The lower leg of a walking robot links a hub to a rubber foot. The hub has a spigot 10.95 mm across and 14 mm long, with a 4-40 thread in its side 8 mm from its flange. The foot is a cap with a 12.3 mm bore, 40.2 mm deep, stretched over the other end, with 5.8 mm of rubber beneath. The foot's tip must lie 82 mm from the flange. The hip's servo can bend the leg with 0.94 N·m at stall. Six go into each robot, so 1,800 a year, and students slide them on by hand.

A tube gives the most bending strength for its mass, and a stock size needs little work. I take drawn 6061-T6, 12.7 mm outside with a 0.9 mm wall, which stretches the foot's bore by 0.4 mm. Taking 5.8 mm of rubber from 82 mm leaves a sawn length of 76.2 mm.

Drawn bore is 10.9 mm, too tight for the spigot, so the first 16 mm is reamed to 11 mm. That is 2 mm deeper than the spigot is long, and lets the tube's end seat on the flange. One wall has a 3.1 mm clearance hole 8 mm from the end, because the thread is in the hub.

At the reamed end the section modulus is 88 mm³, so stall gives 11 MPa, and perhaps three times that at the edge of the hole. The tube is left as plain aluminium.

CAD program (CadQuery, mm):

```python
"""Leg tube."""

import cadquery as cq

CLEAR_4_40 = 3.1
TUBE_D, TUBE_WALL, TUBE_L, CROSS_AT = 12.7, 0.9, 76.2, 8
SOCKET_D, SOCKET_L = 11, 16  # the tube's end is reamed for the spigot

tube = (
    cq.Workplane("XY")
    .circle(TUBE_D / 2)
    .extrude(TUBE_L)
    .faces("<Z")
    .workplane()
    .cboreHole(TUBE_D - 2 * TUBE_WALL, SOCKET_D, SOCKET_L)
)
cross_hole = (
    cq.Workplane("YZ", origin=(0, 0, CROSS_AT))
    .circle(CLEAR_4_40 / 2)
    .extrude(TUBE_D)
)

result = tube.cut(cross_hole)
```
